- Finger knob that selects 33, 45, 78 or off on a portable record player. 50,000 a year.
- Heights are from the deck; angles anticlockwise from where the knob points at 33 rpm. Settings: 0°, 30°, 60° and 75°.
- Shaft: 7.3 mm across, with a flat 2.8 mm from the axis facing 55°, from height 7 to 12. Its end has a cored hole for a 2.9 mm tapping screw, whose head is 2.4 high.
- Round the shaft: a bearing boss, 11.7 mm across, up to 7.
- Stops: two posts, 4.4 mm across and 3 high, at radius 13, at −16.4° and 91.4°. They must end the travel at 0° and 75°.
- Marks on the deck: from radius 16 outward. The user must see which one is chosen.
- A 30 cm record's edge passes 23.8 mm from the axis, its underside at 12.5.
- Cover when shut: 20.
- Torque to change speed: up to 0.12 Nm.
- The knob must come off for service.

With 0.12 Nm to turn, a knob 20 mm across asks for about 6 N from each of two fingers. Eleven flutes round the side give them grip. It stands 15 mm above the deck, so the fingers can hold it beside a record.

The place of the twelfth flute is taken by a nose, 3 mm wide, that reaches 14.5 mm from the axis. It does two jobs: it points at the marks, and near the deck it runs against the posts. With posts 4.4 mm across at radius 13, its sides meet them at 0° and 75°. It still passes the record's edge with 9 mm to spare.

I mould it in ABS and hollow it from below, which leaves about 1.6 mm of wall behind the flutes and clears the bearing boss. A hub inside carries the D-shaped socket, 0.1 mm wider than the shaft, so the flat takes the torque and the knob still pulls off.

One screw through the middle holds it. Its head sits in a shallow recess in the top and stands 1 mm proud of the rim.

The model, in FreeCAD:

```python
"""Speed knob, with its shaft on the z axis.

The deck is at z = -6. At 33 rpm the nose points to -55 degrees from +x.
"""

import FreeCAD as App
import Part
from FreeCAD import Vector
from math import atan2, cos, degrees, hypot, radians, sin, tan


def polar(r, angle, about=(0, 0)):
    return (about[0] + r * cos(radians(angle)), about[1] + r * sin(radians(angle)))


CLEAR_D = 3.2
CUP_FLOOR = 1.6
DECK_TOP = -6
CAM_SHAFT = 7.5
KNOB_D = 20
KNOB_SEAT = 1
KNOB_END = 6
KNOB_TOP = 9
KNOB_FLAT = 2.8
KNOB_WAY = -55
KNOB_NOSE = 14

Z = Vector(0, 0, 1)


def post(spots, d, z0, z1, taper=1):
    """Round posts from z0 to z1, d across at z1 and wider toward z0."""
    root = d + 2 * abs(z1 - z0) * tan(radians(taper))
    return Part.makeCompound([
        Part.makeCone(root / 2, d / 2, abs(z1 - z0), Vector(x, y, z0), Vector(0, 0, z1 - z0))
        for x, y in spots
    ])


def bar(a, b, w, z0, z1, taper=0):
    """A round-ended bar from point a to point b."""
    dx, dy = b[0] - a[0], b[1] - a[1]
    length, h = hypot(dx, dy), z1 - z0
    r0 = w / 2
    r1 = r0 - h * tan(radians(taper))
    section = Part.makePolygon([
        Vector(0, -r0, 0), Vector(0, r0, 0), Vector(0, r1, h), Vector(0, -r1, h), Vector(0, -r0, 0)
    ])
    middle = Part.Face(section).extrude(Vector(length, 0, 0))
    half = Part.makeCone(r0, r1, h, Vector(0, 0, 0), Z, 180)
    start = half.rotated(Vector(0, 0, 0), Z, 90)
    end = half.rotated(Vector(0, 0, 0), Z, -90).translated(Vector(length, 0, 0))
    solid = middle.multiFuse([start, end]).removeSplitter()
    return solid.rotated(Vector(0, 0, 0), Z, degrees(atan2(dy, dx))).translated(Vector(a[0], a[1], z0))


def flatted(d, flat, z0, z1, taper=0.55):
    """A shaft or socket on the z axis, with a flat toward +x; its sizes hold at z0."""
    inset = (z1 - z0) * tan(radians(taper))
    cone = Part.makeCone(d / 2, d / 2 - inset, z1 - z0, Vector(0, 0, z0))
    side = Part.makePolygon([
        Vector(-d, -d, z0),
        Vector(flat, -d, z0),
        Vector(flat - inset, -d, z1),
        Vector(-d, -d, z1),
        Vector(-d, -d, z0),
    ])
    return cone.common(Part.Face(side).extrude(Vector(0, 2 * d, 0)))


low, seat = DECK_TOP + 0.4, KNOB_SEAT + 0.1
grips = [polar(KNOB_D / 2 + 1, KNOB_WAY + 30 * k) for k in range(1, 12)]
cup = KNOB_END + CUP_FLOOR

knob = post([(0, 0)], KNOB_D - 0.5, low, KNOB_TOP)
knob = knob.cut(post(grips, 3.2, KNOB_TOP, low))
knob = knob.fuse(bar((0, 0), polar(KNOB_NOSE - 1, KNOB_WAY), 3, low, KNOB_TOP, 0.6))
knob = knob.cut(post([(0, 0)], KNOB_D - 4.8, low, KNOB_END))
knob = knob.fuse(post([(0, 0)], CAM_SHAFT + 3.2, KNOB_END, seat))
knob = knob.cut(flatted(CAM_SHAFT - 0.1, KNOB_FLAT + 0.05, seat, KNOB_END))
knob = knob.cut(Part.makeCylinder((KNOB_D - 5) / 2, KNOB_TOP - cup, Vector(0, 0, cup)))
knob = knob.cut(Part.makeCylinder(CLEAR_D / 2, KNOB_TOP - KNOB_END, Vector(0, 0, KNOB_END)))

result = knob.removeSplitter()
Part.show(result)
```
